Eight of these a year close the outer end of a crawler's track shaft and let the flipper's outer side plate ride on it. Measured from the plate's inner face, a 24 × 6 mm bearing on the shaft reaches from 5 mm inboard to 1 mm outboard, a 28 × 38 × 5 mm shaft seal must sit inboard of it, the drive wheel's hub ends 13 mm inboard, and a pocket 32.2 mm wide is free to 9 mm outboard. The part carries up to 500 N, is fastened by six M3 screws through the plate on a 44 mm circle, holds a 4 mm rod on the axis that reports the flipper's angle, must keep that angle when the plate is removed and refitted, and must stay tight at 10 m in the sea.

Seal, bearing and rod need one axis, so I turn the seat from 6061-T6 and have it black anodised. The bores on that axis all come from the inboard side and are blind, so water has no path but the seal.

The 38 mm seal bore is 5 mm deep. Behind it a 24.01 mm bore lets the bearing's outer ring slide, with 0.4 mm of end play. A 3.95 mm hole, 5.5 mm deep, grips the knurled rod by press fit, and 1.3 mm of metal closes the end. The hole's floor must be milled flat: the point of an ordinary drill is 1.2 mm long and would leave only 0.1 mm.

The flange is 54 mm across and 11 mm thick, which starts the seat 2 mm clear of the wheel's hub. It has six M3 threads and a 3 mm dowel on the same circle. The dowel lets the plate go back at one angle only, so the sensor's zero is kept. A 32 mm boss centres the plate and ends 8.8 mm outboard, inside the pocket.

The part in build123d (millimetres):

```python
"""Hub seat. z = 0 is its inboard face, 11 mm inboard of the plate's inner face; z points outboard."""

from math import cos, radians, sin
from build123d import *

B6005 = (25, 47, 12)
B6903 = (17, 30, 7)
B6901 = (12, 24, 6)
SEAL_W = 5
WHEEL_SEAL = (28, 38)
ROD_D = 4
ROD_GRIP = 5.5
END_BEARING_X = 344
END_BEARING_FLOAT = 0.4
MAIN_SEAT_D, SWING_SEAT_D, END_SEAT_D = (sizes[1] + 0.01 for sizes in (B6005, B6903, B6901))
INNER_PLATE_X = 297
SIDE_T = 3
SIDE_GAP = 49
OUTER_PLATE_X = INNER_PLATE_X + SIDE_T + SIDE_GAP
SEAT_D = 32
HUB_SEAT_X = 338
HUB_FLANGE_D = 54
HUB_SCREW_R = 22
HUB_DOWEL = (3, 12)
DOWN = (Align.CENTER, Align.CENTER, Align.MAX)


def polar(radius, angle):
    return (radius * cos(radians(angle)), radius * sin(radians(angle)))


def ring_of(radius, count, start=0):
    return [polar(radius, start + 360 * k / count) for k in range(count)]


def profile(*corners):
    """The half section of a turned piece as (radius, z), from corners (diameter, z) or (diameter, z, chamfer)."""
    points = [Vector(c[0] / 2, c[1]) for c in corners]
    out = []
    for k, (corner, p) in enumerate(zip(corners, points)):
        near = (points[k - 1], points[(k + 1) % len(points)])
        out += [p + (q - p).normalized() * corner[2] for q in near] if len(corner) > 2 else [p]
    return [(p.X, p.Y) for p in out]


def outline(points, plane=Plane.XY):
    with BuildSketch(plane) as sketch:
        with BuildLine():
            Polyline(*points, close=True)
        make_face()
    return sketch.sketch


def half(section):
    return outline(section, Plane.XZ)


def drill(places, diameter, depth, plane=Plane.XY):
    """Holes that go down from the plane."""
    with Locations(plane), Locations(*places):
        Cylinder(diameter / 2, depth, align=DOWN, mode=Mode.SUBTRACT)


def level(z):
    return Plane.XY.offset(z)


SHAFT_END_X = END_BEARING_X + B6901[2]
HUB_SCREWS, HUB_DOWEL_PLACE = ring_of(HUB_SCREW_R, 6), polar(HUB_SCREW_R, 30)


def seat_bore(depth):
    """From the floor to the mouth."""
    return [(SEAT_RELIEF_D, depth + SEAT_RELIEF), (SEAT_RELIEF_D, depth), (END_SEAT_D, depth), (END_SEAT_D, SEAL_W, 0.3), (WHEEL_SEAL[1], SEAL_W), (WHEEL_SEAL[1], 0, 0.5)]


SEAT_RELIEF = 0.6
SEAT_RELIEF_D = 20
HUB_SEAT_DEPTH = SHAFT_END_X + END_BEARING_FLOAT - HUB_SEAT_X
ROD_HOLE, ROD_END = ROD_D - 0.05, HUB_SEAT_DEPTH + SEAT_RELIEF + ROD_GRIP  # the rod's hole is blind, so that no water gets in
HUB_FLANGE_Z, HUB_SEAT_L = OUTER_PLATE_X - HUB_SEAT_X, ROD_END + 1.3
HUB_SEAT_SECTION = profile((HUB_FLANGE_D, 0, 0.5), (HUB_FLANGE_D, HUB_FLANGE_Z, 0.3), (SEAT_D, HUB_FLANGE_Z), (SEAT_D, HUB_SEAT_L, 0.5), (0, HUB_SEAT_L),
                           (0, ROD_END), (ROD_HOLE, ROD_END), (ROD_HOLE, HUB_SEAT_DEPTH + SEAT_RELIEF), *seat_bore(HUB_SEAT_DEPTH))

with BuildPart() as part:
    revolve(half(HUB_SEAT_SECTION), Axis.Z)
    drill(HUB_SCREWS, 3, HUB_FLANGE_Z, level(HUB_FLANGE_Z))
    drill([HUB_DOWEL_PLACE], HUB_DOWEL[0], HUB_FLANGE_Z, level(HUB_FLANGE_Z))

result = part.part
```
